This is the visible body of a reception robot, from its wheeled base to its collar: a long gown with a narrow waist and a high back collar, painted white. Heights are from the floor. At the bottom it enters an opening of about 319 × 367 mm in the top of the base, which is a PA6 shell too, at 530, with foam under the edge down to 518; below that the room is free to 480.

At 1,100 a round carrier, 79 mm in diameter, sticks out on each side, and the gown may rest on these. The arms turn close beside them. A 22 mm stop button goes in the back at 950. After the gown is in place, a drive block 200 wide and 168 deep is lowered in through the collar, and the two carriers are then pushed in from outside and fixed to it. Indoor air runs from dry to humid, and people lean on it with up to 80 N. Sixty are made a year.

For 60 a year of a body this tall, the mould has to be cheap, and the waist stops it leaving a one-sided form. Rotational moulding gives a closed, seamless skin from a split mould. I choose PA6 with a 4 mm wall, conditioned to room moisture before a router opens it at collar and foot.

Nylon moves with humidity, so only one end may be fixed. The arms run close, so I fix the shoulders: 79.5 mm holes hang on the 79 mm carriers. The foot is straight and free to slide, about 316 × 364 mm, which leaves 1.5 mm all round. At 1 % of swelling the foot grows by 1.8 mm a side, more than that gap, but the base's opening is of the same nylon and grows with it. It reaches down to 506. Over 594 mm, 1 % of swelling lowers it by 6 mm and 0.5 % of shrinkage lifts it by 3 mm, and it still stays below the foam's lower edge.

A lip left from the mould's floor stiffens the foot. The collar slopes up by 28 degrees to the back, with a notch of 44 mm between the lapels.

CAD program (FreeCAD, mm):

```python
"""Gown."""

import math

import FreeCAD as App
import Part
from FreeCAD import Vector

SHOULDER_Z = 1100
SHELL_WALL = 4
LEDGE_Z = 530
GOWN_FOOT = 506
GOWN_KNEE = 534
GOWN_LIP = 22
GASKET_T = 8
STOP_Z, STOP_HOLE = 950, 22.5  # on the gown's back, within the 600 to 1,700 of ISO 13850
GOWN_ROWS = [(530, 159, 187, 180, 3.8, 3.8), (612, 137, 164, 146, 3.7, 3.4), (692, 114, 142, 114, 3.4, 3.0), (760, 98, 125, 91, 3.0, 2.8),
             (820, 91, 117, 83, 2.8, 2.6), (886, 94, 121, 86, 2.6, 2.5), (957, 108, 133, 96, 2.5, 2.5), (1020, 125, 147, 110, 2.45, 2.5),
             (1100, 146, 153, 127, 2.2, 2.6), (1180, 160, 152, 142, 1.9, 2.7), (1280, 168, 152, 156, 1.9, 2.7)]
PLACKET_ROWS = [(GOWN_FOOT, 0), (780, 0), (900, 2), (1000, 7), (1100, 8), (1280, 8)]  # height, depth of the channel between the lapels
PLACKET_HALF = 25
RIM_Z, RIM_SLOPE, RIM_R, RIM_W = 1172, 28, 7, 15  # the collar's rim: its height from the floor, straight above the shoulder axis, slope, edge radius and width
SKIRT_R, ARM_HOLE_D = 6, 79.5
LAPEL_HALF, LAPEL_Y, LAPEL_Z = 22, (-170, -110), 1082  # the notch between the lapels


def tan(degrees):
    return math.tan(math.radians(degrees))


def between(rows, at):
    """A table's row at any station, on a smooth curve through its rows."""
    k = min(max(sum(row[0] <= at for row in rows) - 1, 0), len(rows) - 2)
    before, a, b, after = rows[max(k - 1, 0)], rows[k], rows[k + 1], rows[min(k + 2, len(rows) - 1)]
    h = b[0] - a[0]
    t = (at - a[0]) / h
    return [(1 + 2 * t) * (1 - t) ** 2 * a[i] + t * t * (3 - 2 * t) * b[i]
            + h * t * (1 - t) * ((1 - t) * (b[i] - before[i]) / (b[0] - before[0]) - t * (after[i] - a[i]) / (after[0] - a[0])) for i in range(1, len(a))]


def oval(angle, half, depth, fullness):
    """Radius of a section that is an ellipse at fullness 2 and squarer above; the angle counts from the front."""
    return (abs(math.sin(angle) / half) ** fullness + abs(math.cos(angle) / depth) ** fullness) ** (-1 / fullness)


def blend(radii, soft):
    """The largest of the radii (the smallest, if soft is negative), with the crease between them rounded."""
    lead = max(radii) if soft > 0 else min(radii)
    return lead + soft * math.log(sum(math.exp((r - lead) / soft) for r in radii))


def ease(v):
    """A smooth step from 0 at v = -1 to 1 at v = 1."""
    v = min(max(v, -1), 1)
    return 0.5 + v * (3 - v * v) / 4


def lapel_radius(angle, z):
    """The gown without its placket."""
    half, front, back, full_front, full_back = between(GOWN_ROWS, blend([z, GOWN_KNEE], 2))
    return oval(angle, half, front, full_front) if math.cos(angle) > 0 else oval(angle, half, back, full_back)


def gown_radius(angle, z):
    r = lapel_radius(angle, z)
    return r - between(PLACKET_ROWS, z)[0] * ease((PLACKET_HALF - r * abs(math.sin(angle))) / 9) * (math.cos(angle) > 0)


def skin_point(radius, angle, z, depth=0):
    """A point that lies depth under a shell's outer face, and the outward normal there."""
    def at(a, h):
        r = radius(a, h)
        return Vector(math.sin(a) * r, -math.cos(a) * r, h)
    normal = (at(angle + 0.002, z) - at(angle - 0.002, z)).cross(at(angle, z + 0.5) - at(angle, z - 0.5))
    normal.normalize()
    return at(angle, z) - normal * depth, normal


def edge_height(radius, angle, end, r):
    """The height at which an edge round of r, toward the end plane, leaves a shell's side."""
    origin, z_dir = end
    z = origin.z
    for _ in range(20):
        z -= ((skin_point(radius, angle, z, r)[0] - origin).dot(z_dir) + r) / z_dir.z
    return z


def all_round(half):
    """The angles of one side, in degrees from the front, and those of the other side."""
    return [math.radians(a) for a in half + [360 - a for a in half[-2:0:-1]]]


def ring(points, angles):
    """A closed curve through one point for each angle, with its seam at the back."""
    k = len(points) // 2
    turns = [a - math.pi for a in angles[k:]] + [a + math.pi for a in angles[:k + 1]]
    curve = Part.BSplineCurve()
    curve.interpolate(Points=points[k:] + points[:k], PeriodicFlag=True, Parameters=turns)
    return Part.Wire([curve.toShape()])


def hull(radius, angles, stations, floor, floor_r, top, top_r, wall=0):
    """A closed body between two end planes, lofted through sections, with both edges rounded; with wall, the room inside it."""
    def edge_round(end, r):
        heights = [edge_height(radius, a, end, r) for a in angles]
        centres = [skin_point(radius, a, z, r) for a, z in zip(angles, heights)]
        rings = []
        for t in range(7):
            points = []
            for c, n in centres:
                out = n * (1 - t / 6) + end[1] * (t / 6)
                out.normalize()
                points.append(c + out * (r - wall))
            rings.append(ring(points, angles))
        return heights, rings
    (lows, under), (highs, over) = edge_round(floor, floor_r), edge_round(top, top_r)
    side = [ring([skin_point(radius, a, low + (high - low) * s, wall)[0] for a, low, high in zip(angles, lows, highs)], angles) for s in stations]
    faces = [face for rings in (under, side, over) for face in Part.makeLoft(rings, False, False, False, 8).Faces]
    skin = Part.Compound([*faces, Part.Face(under[-1]), Part.Face(over[-1])])
    skin.sewShape()
    body = Part.Solid(skin.Shells[0])
    if not body.isValid():
        body.fix(1e-7, 1e-7, 1e-3)
    return body


GOWN_ANGLES = all_round([0, 3, *range(5, 20, 2), 22, 26, 31, 37, 44, 52, 61, 70, 80, *range(90, 181, 10)])
GOWN_STATIONS = [k / 125 for k in range(7)] + [0.06, 0.075, 0.1] + [k / 22 for k in range(3, 23)]
# an end plane is its origin and its outward normal
RIM_PLANE = (Vector(0, 0, RIM_Z), Vector(0, -tan(RIM_SLOPE), 1).normalize())


def floor_plane(z):
    return Vector(0, 0, z), Vector(0, 0, -1)


def end_outline(radius, angles, end, r, inset):
    """Points in an end plane that follow its rounded edge, inset further in than where the round ends."""
    z_dir = end[1]
    points = []
    for a in angles:
        c, n = skin_point(radius, a, edge_height(radius, a, end, r), r)
        out = n - z_dir * n.dot(z_dir)
        out.normalize()
        points.append(c + z_dir * r - out * inset)
    return points


def gown_body(wall=0):
    return hull(gown_radius, GOWN_ANGLES, GOWN_STATIONS, floor_plane(GOWN_FOOT), SKIRT_R, RIM_PLANE, RIM_R, wall)


def rod(d, start, end):
    return Part.makeCylinder(d / 2, (end - start).Length, start, end - start)


def block(x0, x1, y0, y1, z0, z1):
    return Part.makeBox(x1 - x0, y1 - y0, z1 - z0, Vector(x0, y0, z0))


def arcs_through(points, z):
    """A closed outline of arcs at height z, each through three of the points, as the router cuts it."""
    flat = [Vector(round(p.x, 2), round(p.y, 2), z) for p in points]
    return Part.Face(Part.Wire([Part.Arc(flat[k], flat[k + 1], flat[(k + 2) % len(flat)]).toShape() for k in range(0, len(flat), 2)]))


FOOT_ANGLES = all_round([0, 9, 17, 24, 30, 35, 40, 45, 51, 58, 65, 77, 90, 103, 115, 122, 128, 134, 139, 144, 150, 156, 163, 171, 180])
RIM_ANGLES = all_round([0, 22, 34, 45, 56, 67, 78, 90, 102, 115, 128, 141, 154, 167, 180])


def foot_outline(grow, z):
    """Follows the gown's straight foot, grow outside it."""
    return arcs_through([skin_point(lapel_radius, a, LEDGE_Z - GASKET_T, -grow)[0] for a in FOOT_ANGLES], z)


def rim_outline():
    return end_outline(lapel_radius, RIM_ANGLES, RIM_PLANE, RIM_R, RIM_W - RIM_R)


STOP_POINT, STOP_NORMAL = skin_point(gown_radius, math.pi, STOP_Z)


def rim_prism():
    """The opening that the router cuts in the gown's sloping top, drawn on up and down."""
    return arcs_through(rim_outline(), LAPEL_Z - 30).extrude(Vector(0, 0, 250))


above_rim = block(-250, 250, -250, 250, -SHELL_WALL - 1, 300)
above_rim.Placement = App.Placement(Vector(0, 0, RIM_Z), App.Rotation(Vector(1, 0, 0), RIM_SLOPE)) * above_rim.Placement

gown = gown_body()
gown = gown.cut(gown_body(SHELL_WALL))
gown = gown.cut(rim_prism().common(above_rim))
gown = gown.cut(block(-LAPEL_HALF, LAPEL_HALF, *LAPEL_Y, LAPEL_Z, RIM_Z))
gown = gown.cut(rod(ARM_HOLE_D, Vector(-180, 0, SHOULDER_Z), Vector(180, 0, SHOULDER_Z)))
gown = gown.cut(rod(STOP_HOLE, STOP_POINT + STOP_NORMAL * 3, STOP_POINT - STOP_NORMAL * 10))
# a lip of its floor stiffens the foot
gown = gown.cut(foot_outline(-GOWN_LIP, GOWN_FOOT - 1).extrude(Vector(0, 0, SHELL_WALL + 2)))

result = gown
Part.show(result)
```
